- Joins a steering drive to the wheel fork beneath it, and carries the wheel's knocks into the bearing.
- Datum: the bearing's underside, z = 0, up positive.
- Bearing inner ring: bore 35, 15 high, eight M4 threads on a 45 circle, first at 22.5°.
- Reducer output: hexagon 16.96 across flats, from z = 3 up; a turning disc above begins at z = 14.6.
- Lip seal for a 55 shaft, between z = −8.5 and −3.5.
- Fixed foot plate from z = −2 to −12, with a 72 hole. Under it, eight fixed M4 screw heads, 7 across and 4 high, on an 83 circle.
- Fork plate: top at z = −19, centre hole 30.3, eight 4.5 holes matching the bearing's threads.
- Torque 90 N m at peak. Worst knock 383 N m of tipping at z = 0.
- Turns ±100°. Mud below the seal.
- 120 a year.

Everything here shares one axis, so the hub is turned: a 34.97 mm spigot for the bearing, a 55 mm neck for the seal, a 72 mm flange on the fork and a 30 mm spigot that centres the fork plate. The flange stays 1.5 mm below the fixed plate and 2 mm inside the ring of its screw heads.

Bare 7075 is too soft for a lip seal in mud, which would groove it. So the neck is hard-anodised, about 0.04 mm thick, and polished to 55 mm, with the spigots, the hexagon and its counterbore masked. Half of the layer grows outward, so the neck is first turned to 54.96 mm.

The hexagon is broached right through, 17.04 mm across flats. Over 11.5 mm of engagement, 90 N m gives about 110 MPa on the loaded halves of its faces, and more at the corners. That and the knocks call for 7075-T6.

Left open to the mud, the hexagon's lower end would let water creep up through the 0.04 mm gap round the reducer's hexagon into reducer and bearing, past the seal. So a 22 mm counterbore, 4 mm deep, in the underside takes an aluminium plug, pressed in with sealant. The hexagon is 19.7 mm across its corners, which leaves a shoulder for the plug to stop on.

The fork's screws pass through eight 4.5 mm holes in the hub straight into the bearing ring, so the hub is clamped and needs no threads. The worst screw takes 4 × 383 / (8 × 0.045) = 4.3 kN, high for M4. Class 8.8 clamps with only about 4 kN, and the joint would open; the screws must be class 12.9, tightened evenly to 4.5 N m, which gives about 6 kN each. The holes keep 2.7 mm of wall to the neck's surface.

CAD program (CadQuery, mm):

```python
"""Output hub."""

import math
import cadquery as cq

CLEAR = {3: 3.4, 4: 4.5, 5: 5.5, 6: 6.6, 8: 9, 12: 12.5}
EDGE = 0.5  # chamfer on the projecting corners

TIP_T = 10
SLEW_H = 15
NECK_D = 55  # hard-anodised and polished to this size, for the lip seal
SEAL_FLANGE = 2
FOOT_UNDER = -SEAL_FLANGE - TIP_T
HEX_AF = 17
HEX_PLAY = 0.04
FORK_TOP = FOOT_UNDER - 7
PLUG_D, PLUG_T = 22, 4  # pressed in with sealant, it shuts the hexagon's lower end against mud

FOOT_D = 72
FOOT_TOP = FOOT_UNDER - 1.5
LOWER_SPIGOT_D, UPPER_SPIGOT_D = 30, 34.97
BOTTOM, TOP = FORK_TOP - 3, SLEW_H - 0.5
PLUG_TOP = BOTTOM + PLUG_T

# The half section that the hub is revolved from, as (radius, z)
outside = [
    (LOWER_SPIGOT_D / 2 - EDGE, BOTTOM),
    (LOWER_SPIGOT_D / 2, BOTTOM + EDGE),
    (LOWER_SPIGOT_D / 2, FORK_TOP),
    (FOOT_D / 2 - EDGE, FORK_TOP),
    (FOOT_D / 2, FORK_TOP + EDGE),
    (FOOT_D / 2, FOOT_TOP - EDGE),
    (FOOT_D / 2 - EDGE, FOOT_TOP),
    (NECK_D / 2, FOOT_TOP),
    (NECK_D / 2, -EDGE),
    (NECK_D / 2 - EDGE, 0),
    (UPPER_SPIGOT_D / 2, 0),
    (UPPER_SPIGOT_D / 2, TOP - EDGE),
    (UPPER_SPIGOT_D / 2 - EDGE, TOP),
]
inside = [
    (HEX_AF / 2 + EDGE, TOP),
    (HEX_AF / 2, TOP - EDGE),
    (HEX_AF / 2, PLUG_TOP + EDGE),
    (HEX_AF / 2 + EDGE, PLUG_TOP),
    (PLUG_D / 2, PLUG_TOP),
    (PLUG_D / 2, BOTTOM + EDGE),
    (PLUG_D / 2 + EDGE, BOTTOM),
]

hexagon = (
    cq.Workplane("XY")
    .polygon(6, (HEX_AF + HEX_PLAY) / math.cos(math.radians(30)))
    .extrude(2 * SLEW_H, both=True)
)

holes = (
    cq.Workplane("XY", origin=(0, 0, FORK_TOP - 1))
    .polarArray(22.5, 22.5, 360, 8)
    .circle(CLEAR[4] / 2)
    .extrude(1 - FORK_TOP)
)

result = (
    cq.Workplane("XZ")
    .polyline(outside + inside)
    .close()
    .revolve(360, (0, 0, 0), (0, 1, 0))
    .cut(hexagon)
    .cut(holes)
)
```
